This part hangs across a chute and is pushed outward by each falling casting, so that a light beam can count it.

- Datum: the level pivot axis, midway along it.
- It hangs from a stainless bar, 12 mm square and 298 mm long, centred on the axis.
- The chute's side walls are 304 mm apart. Its floor falls toward the front at 35° and is about 245 mm below the axis where the flap hangs.
- The beam runs parallel to the axis, 23 mm in front of it and 177 mm below. Its lens is 12 mm across.
- The lightest casting weighs about 50 g and arrives sliding. The flap must fall back by its own weight.
- Water mist and release agent reach it.
- 100 a year.

A 50 g casting has to move the flap, so the flap must be light. I use 0.5 mm stainless 304, laser-cut as a rectangle of 290 by 242 mm with a small flag at one side, which weighs 0.28 kg. It resists the mist without paint and welds to the stainless bar.

The sheet lies in front of the axis, so the flap leans back by about 2° and rests lightly on the chute. From there it turns by about 5.6° until its flag covers the lens. That lifts its centre of mass by 0.7 mm and takes about 2 mJ. A 50 g casting that has dropped 100 mm would bring 49 mJ, but sliding with a friction coefficient of 0.3 leaves it 28 mJ. At its lower edge the flap acts like a mass of 92 g, so a dull impact gives it only about 5 mJ. That is still enough, and leaves about 3 mJ for friction in the pivots.

The width leaves 7 mm to each side wall, and 6 mm at the flag. The lower edge, 238 mm below the axis, leaves no gap for a flat casting. The upper edge ends 4 mm above the axis, which gives the weld most of the bar's front face.

The beam meets the sheet edge-on, and 0.5 mm of steel would cover only about a twentieth of the lens. A plain sheet couldn't be relied on to break the beam. So the left edge, seen from the front, has a flag folded square toward the front, 12 mm deep and 30 mm high, with its middle 177 mm below the axis. This edge is the nearer one to the lens. The fold lies just outside the edge, so it needs no relief cuts. The flag leaves the beam clear at rest and covers the whole lens after a turn of about 5.6°. Beyond about 10° it has passed the lens, so a heavier casting can break the beam twice, on the way out and on the way back. The machine's controller must count the two as one. Reliable counting has still to be tested.

The model, in CadQuery:

```python
"""Chute flap."""

import cadquery as cq

FLAP_T = 0.5
FLAG_DEPTH, FLAG_H, BEAM_Z = 12, 30, -177
BEND = 2 * FLAP_T  # outer radius of the flag's fold

result = cq.Workplane("XY", origin=(0, -6, -238)).box(
    290, FLAP_T, 242, centered=(True, False, False)
).translate((0, -FLAP_T, 0))

# The flag crosses the light beam; its profile laps 1 mm into the sheet
flag = (
    cq.Workplane("XY", origin=(-145, -6, BEAM_Z - FLAG_H / 2))
    .moveTo(-BEND, -FLAP_T - FLAG_DEPTH)
    .lineTo(-BEND, -BEND)
    .tangentArcPoint((BEND, BEND))
    .lineTo(1, 0)
    .lineTo(1, -FLAP_T)
    .lineTo(0, -FLAP_T)
    .tangentArcPoint((FLAP_T - BEND, FLAP_T - BEND))
    .lineTo(FLAP_T - BEND, -FLAP_T - FLAG_DEPTH)
    .close()
    .extrude(FLAG_H)
)

result = result.union(flag)
```
